At the back of a servo motor, this plate shuts both the rear cover and the connector block above it against splashes, squeezing a sponge gasket that is stuck to it. Taking the shaft axis as datum, seen from the rear, the cover has a 72 bore and walls out to 40 at the sides and bottom, and the block above it is up to 89 wide and reaches 49 up; M4 countersunk screws, heads 8.96 across, stand on an 83 circle at 34.5, 145.5, 235.5 and 304.5 degrees and at 38.75 to either side, 35 up, each on a 6.5 mm metal stop that sets the gasket's gap. There are 20 mm free behind it, a 50 x 28 label goes on its outside, and 1,500 are needed a year.

The plate is flat and only has to press a gasket, so it is laser cut from 5052-H32 sheet, which needs no tool and resists damp. The outline follows what lies in front of it: 80 wide over the cover, with the lower corners cut off, and 89 wide from 24.5 above the axis to the top of the block at 49.

The thickness comes from the screws. A 9.2 countersink over a 4.5 hole is 2.35 deep, so a 3 mm sheet keeps 0.65 of straight hole below it and the heads lie flush. That leaves the outside flat for the label. At the cover screws 1.2 of metal remains between countersink and edge.

The plate lands on the metal stops, so tightening can't crush the gasket. The outline's corners are rounded to 1 mm for the hand and the paint.

CAD program (CadQuery, mm):

```python
"""Closing plate."""

from math import cos, radians, sin
import cadquery as cq

FRAME = 89
M4_CLEAR = 4.5
M4_SINK_D = 9.2
BLOCK_TOP = 49
EDGE_R = 1
BLOCK_SCREW = (38.75, 35)
PLATE_T = 3
COVER_SCREW_PCD, COVER_SCREW_ANGLES = 83, (34.5, 145.5, 235.5, 304.5)
PLATE_W, PLATE_STEP, PLATE_CORNER = 80, 24.5, 26


def polar(radius, angle):
    return radius * cos(radians(angle)), radius * sin(radians(angle))


COVER_SCREWS = [polar(COVER_SCREW_PCD / 2, a) for a in COVER_SCREW_ANGLES]
BLOCK_SCREWS = [(side * BLOCK_SCREW[0], BLOCK_SCREW[1]) for side in (1, -1)]


def plate_outline():
    a, w = FRAME / 2, PLATE_W / 2
    half = [(PLATE_CORNER, -w), (w, -PLATE_CORNER), (w, PLATE_STEP), (a, PLATE_STEP), (a, BLOCK_TOP)]
    return half + [(-u, v) for u, v in reversed(half)]


result = (
    cq.Workplane("XY")
    .polyline(plate_outline())
    .close()
    .extrude(PLATE_T)
    .edges("|Z")
    .fillet(EDGE_R)
    .faces(">Z")
    .workplane(origin=(0, 0, PLATE_T))
    .pushPoints(COVER_SCREWS + BLOCK_SCREWS)
    .cskHole(M4_CLEAR, M4_SINK_D, 90)
)
```
